A wire guard covers the rear of a freezer's machine room. Four uprights hang it on its screws, and this is one of them. The same part should serve at all four places: two hang down from the upper screws, and two stand up from the lower ones.

The datum is the screw's axis. The upper screws are 4.2 mm tapping screws, the lower ones M4; all heads are 8 mm across. The guard's body is 2 mm steel wire that runs to and fro in 18 level rows, 12.5 mm apart. The nearest row is 22.5 mm from an upper screw and 24 mm from a lower one; the farthest is 235 mm or 236.5 mm away. Every row must be joined to the upright.

The guard weighs about 0.3 kg, and a hand may lean on it. It hangs in the warm exhaust air. Plan for 12,000 a year.

The upright has to hold a screw and cross 18 wires, and one bent wire does both. A separate lug for the screw would need another weld. Mild steel S235 welds well to the guard's steel wire, and black powder, applied after welding, protects both.

The wire is 3 mm thick. At its end it turns back round the screw in a narrow U, with 5.5 mm clear between its legs. M4 and 4.2 mm screws both pass, and the 8 mm head still bears on the wire at each side. The short leg runs 7 mm past the screw's axis, so the head is supported on both sides.

The long leg ends 238 mm from the screw. The farthest row's outer edge lies at 236.5 + 1 = 237.5 mm, so the leg crosses all 18 rows at the upper and the lower places, and one length serves all four.

Both bends have a radius of 4 mm at the wire's middle.

The model, in build123d:

```python
"""Guard stay."""

from build123d import *

CUT = Mode.SUBTRACT
GUARD_D = 3
GUARD_L = 230
EYE_R = 4


def stay_path():
    """A wire with an eye round its screw, at the origin."""
    x = EYE_R + 0.25
    return [(x, -GUARD_L - 8, 0), (x, x, 0), (-x, x, 0), (-x, -7, 0)]


points = stay_path()
radius = EYE_R
d = GUARD_D
wall = 0
square = False

with BuildPart() as pipe:
    with BuildLine() as path:
        FilletPolyline(*points, radius=radius)
    with BuildSketch(Plane(points[0], z_dir=Vector(points[1]) - Vector(points[0]))):
        Rectangle(d, d) if square else Circle(d / 2)
        if wall:
            Circle(d / 2 - wall, mode=CUT)
    sweep(path=path.line)

result = pipe.part
```
